- Lower plate of the bracket that carries one long swinging knife on a pruning head. Datum: the actuator's axis; x away from the trunk, y toward the rail.
- Actuator, hung below: 66 mm square, 25 mm pilot, four M6 screws on a 52 mm square.
- Knife pivot at x -43.5, y 11.7. Its flanged bush is 23 mm outside and 15 mm long behind the flange.
- Rail face at y 40. A 12 mm flange under the plate spans x -50 to -38; another flange's face stands at x 34.
- A roof plate lies 52 mm above, with pivot and actuator axes in line. A 12 mm cover stands between them, its outer face at y -42.
- Load from a 35 mm branch: 8.7 kN down and 31 kN sideways at the pivot, directed back into the plate.
- Needed left- and right-handed, 80 a year in all; wet, outdoor work.

The sideways 31 kN at the pivot sets the thickness. At 15 mm, less a lead-in on each face, the plate backs 13 mm of the bush, which presses on it with 31,000 / (23 × 13) = 104 MPa. It is laser-cut from 6061 plate and welded to rail, flanges and cover, then brought back to T6.

The outline follows its neighbours: straight along the rail, square against the rear flange, and 1 mm wider than the actuator at the front. From there it runs out to a tongue of 20 mm radius round the pivot, with 8.5 mm of metal outside the bush. Between bush and actuator pilot 21 mm remain, where the load goes.

The bores are finished after welding, from above through the roof, so that pin and pinion stand in line. The four M6 threads go right through. The pivot bore has a 1 mm lead-in on both faces, so the same plate turned over serves the other hand.

In the worst case I expect the pivot's eye to reach yield over a few millimetres, so it is a place to prove and inspect.

The model, in CadQuery:

```python
"""Knife bracket floor."""

import math
import cadquery as cq

AXIS = 155  # drive and tension pulleys, from the middle of a 190 mm trunk
RAIL_IN, RAIL_T, RAIL_W = 48, 8, 80
RAIL_OUT = RAIL_IN + RAIL_T
RAIL_FRONT, RAIL_REAR = AXIS - RAIL_W / 2, AXIS + RAIL_W / 2
FRONT_T = 12
FRONT_U = RAIL_FRONT - FRONT_T
LOWER_A_SKEW = 15  # of the line from the knife's pivot to its pinion; counts from the actuator's x axis, toward the trunk
GEAR_M = 2.5
KNIFE_Z = 17
PINION_Z = 19
GEAR_CENTRES = GEAR_M * (KNIFE_Z + PINION_Z) / 2
FLOOR_T = 15
BUSH, BUSH_LEAD = (20, 23, 16.5, 30, 1.5), 1  # bore, outside, length, flange, flange thickness
ACTUATOR_U = 153
ACTUATOR_W = 96
ACTUATOR_SIZE = 66
ACTUATOR_PILOT = 25
ACTUATOR_SCREWS = [(a, b) for a in (-26, 26) for b in (-26, 26)]
BRACKET_OUT, BRACKET_ROUND, BRACKET_TONGUE = 138, 12, 20


def polar(r, angle, about=(0, 0)):
    return about[0] + r * math.cos(math.radians(angle)), about[1] + r * math.sin(math.radians(angle))


BRACKET_PIVOT = polar(GEAR_CENTRES, 180 - LOWER_A_SKEW)


def tangent(corner, centre, way, radius):
    """The angle at which a line from corner touches the tongue about centre."""
    x, y = corner[0] - centre[0], corner[1] - centre[1]
    return math.degrees(math.atan2(y, x) + way * math.acos(radius / math.hypot(x, y)))


def bracket(thick):
    """Floor and roof of a lower knife's bracket, about the actuator's axis; +y points to the rail."""
    half, rear, rail, out = ACTUATOR_SIZE / 2 + 1, RAIL_REAR - RAIL_T - ACTUATOR_U, ACTUATOR_W - RAIL_OUT, ACTUATOR_W - BRACKET_OUT
    corners = [(-half, -16), (-half, out), (rear, out), (rear, rail), (FRONT_U - ACTUATOR_U, rail)]
    start = tangent(corners[-1], BRACKET_PIVOT, 1, BRACKET_TONGUE)
    end = tangent(corners[0], BRACKET_PIVOT, -1, BRACKET_TONGUE)
    middle = start + (end - start) % 360 / 2
    body = (
        cq.Workplane("XY")
        .polyline([*corners, polar(BRACKET_TONGUE, start, BRACKET_PIVOT)])
        .threePointArc(polar(BRACKET_TONGUE, middle, BRACKET_PIVOT), polar(BRACKET_TONGUE, end, BRACKET_PIVOT))
        .close()
        .extrude(thick)
    )
    for (x, y), radius in zip(corners, (12, 5, BRACKET_ROUND)):
        body = body.edges("|Z").edges(cq.selectors.NearestToPointSelector((x, y, thick / 2))).fillet(radius)
    return body


thick = FLOOR_T
screw_holes = 6

plate = (
    bracket(thick)
    .faces(">Z").workplane(origin=(0, 0, 0))
    .hole(ACTUATOR_PILOT)
    .faces(">Z").workplane(origin=(0, 0, 0))
    .pushPoints(ACTUATOR_SCREWS)
    .hole(screw_holes)
)
for side in (">Z", "<Z"):
    plate = (
        plate.faces(side).workplane(origin=(*BRACKET_PIVOT, 0))
        .cskHole(BUSH[1], BUSH[1] + 2 * BUSH_LEAD, 90)
    )

result = plate
```
